Long openings for the batteries weaken the deck of a drone's frame. A stiff member is needed along each side of the battery bay, between the floor and the deck.

Positions are from the aircraft's centre, x across the member and y along it.
1. Floor and deck are 1.5 mm sheets, 60 mm apart.
2. The battery wall's foot ends at x = 204. The space is free out to x = 224.
3. Webs along the frame's edge begin at y = ±335.
4. The floor has 3.1 mm fixing holes at x = 212.5, y = ±175.
5. At full thrust, 2.1 times the weight, each member takes about 470 N from the packs, spread along it, and 520 N from a canister near its middle.
6. It stays dry inside the body. Mass matters.
7. 80 a year.

Treat the member as a beam carried at its ends, with no help from the sheets. The moment is 520 × 666 / 4 + 470 × 666 / 8 = 126 N m.

A 6063-T6 channel 60 mm high, with 15 mm flanges and a 1.5 mm wall, has a section modulus of about 1,940 mm³ at a lightening hole. That gives 65 MPa, well under yield, so stock channel will do and needs only a saw and a drill jig.

The back stands at x = 205, 1 mm from the wall's foot, with the flanges pointing outward. At 666 mm long it stops 2 mm short of the edge webs at each end. Thirteen 30 mm holes at 50 mm pitch take out about 37 g where the web works least. Two rivet holes at ±175 mm hold the lower flange to the floor while the bond cures.

The model, in build123d:

```python
"""Girder, drawn lying on its back: x runs along it (the aircraft's y), z points outward from the battery bay, and the flange at -y lies on the floor."""

from build123d import *

LOW = (Align.CENTER, Align.CENTER, Align.MIN)
CUT = Mode.SUBTRACT
SIDES = (1, -1)
FRAME_GAP = 60
BULKHEAD_FLANGE = 15
BULKHEAD_T = 1.5
GIRDER_L = 666
WEB_HOLE = 30
WEB_PITCH = 50
RIVET_HOLE = 3.1
GIRDER_RIVET = 175


def bore(points, d, z0, z1):
    """Upright round holes from z0 to z1, in the part that is being built."""
    with Locations(*[(x, y, z0) for x, y in points]):
        Cylinder(d / 2, z1 - z0, align=LOW, mode=CUT)


def channel(width, legs, wall, length, holes):
    """A channel along x with its back on z = 0 and its legs up; holes: (x, y, diameter) in the back."""
    with BuildPart() as part:
        Box(length, width, legs, align=LOW)
        with Locations((0, 0, wall)):
            Box(length, width - 2 * wall, legs, align=LOW, mode=CUT)
        for x, y, d in holes:
            bore([(x, y)], d, 0, wall)
    return part.part


GIRDER_HOLES = [(WEB_PITCH * i, 0, WEB_HOLE) for i in range(-6, 7)]
length = GIRDER_L
holes = GIRDER_HOLES
rivet_x = GIRDER_RIVET

blank = channel(FRAME_GAP, BULKHEAD_FLANGE, BULKHEAD_T, length, holes)
with BuildPart() as part:
    add(blank)
    with Locations(*[Plane.XZ.shift_origin((rivet_x * s, 0, BULKHEAD_FLANGE / 2)) for s in SIDES]):
        Cylinder(RIVET_HOLE / 2, FRAME_GAP, align=LOW, mode=CUT)

result = part.part
```
